A sensor lead passes through a metal plate that parts a dry electronics room from a room where rain runs through. We need a seal for that hole.

The plate is 4 mm thick and the hole 12 mm across, with plain edges. The lead is round, 2.6 mm over its shrink sleeve, and passes square through the hole's centre. Its plug is fitted after the lead is through. On the dry side a circuit board lies 3 mm above the plate; on the wet side there are 10 mm free.

The seal goes in by hand from the wet side and has to stay put when the lead is tugged during wiring. Nothing moves in use. It meets rain and sweat. Make 4,000 a year, two for each unit.

Rubber can seal the hole and the lead in one piece and hold itself in, so this is a compression-moulded EPDM boot.

Its body is 12.4 mm across in the 12 mm hole, which squeezes it 0.2 mm all round. A 14.4 mm flange stops it on the wet side. On the dry side a 13.4 mm lip snaps over the plate's edge; it tapers, so that it enters easily, and stands only 1.2 mm above the plate, clear of the board.

The body is hollow, with a wall of about 1.2 mm, so the lip can fold inward on its way through. On the wet side the boot narrows to a short nipple with a 2.3 mm bore, which grips the 2.6 mm lead. The lip is an undercut, but the rubber strips out of the mould over it.

The model, in CadQuery:

```python
"""Lead boot. It buttons into the plate from the wet side. Z runs along the lead toward the dry side; the plate lies from z = 15.5 to 19.5"""

import cadquery as cq

CHASSIS_T = 4
CHASSIS_W = 19.5
UNDER_W = CHASSIS_W - CHASSIS_T
BOOT_D = 12
BOOT_W = 11.3
LEAD_D = 2.6
CABLE_GRIP = 0.3

BOOT_LIP, BOOT_SQUEEZE = 0.7, 0.2

bore, room, seat, lip = (LEAD_D - CABLE_GRIP) / 2, BOOT_D / 2 - 1, BOOT_D / 2 + BOOT_SQUEEZE, BOOT_D / 2 + BOOT_LIP

result = (
    cq.Workplane("XZ")
    .polyline([
        (bore, BOOT_W),
        (bore + 1.6, BOOT_W),
        (lip + 0.5, UNDER_W - 1.2),
        (lip + 0.5, UNDER_W),
        (seat, UNDER_W),
        (seat, CHASSIS_W),
        (lip, CHASSIS_W),
        (seat - 0.3, CHASSIS_W + 1.2),
        (room, CHASSIS_W + 1.2),
        (room - 0.1, UNDER_W - 0.5),
        (bore, BOOT_W + 2),
    ])
    .close()
    .revolve(360, (0, 0, 0), (0, 1, 0))
)
```
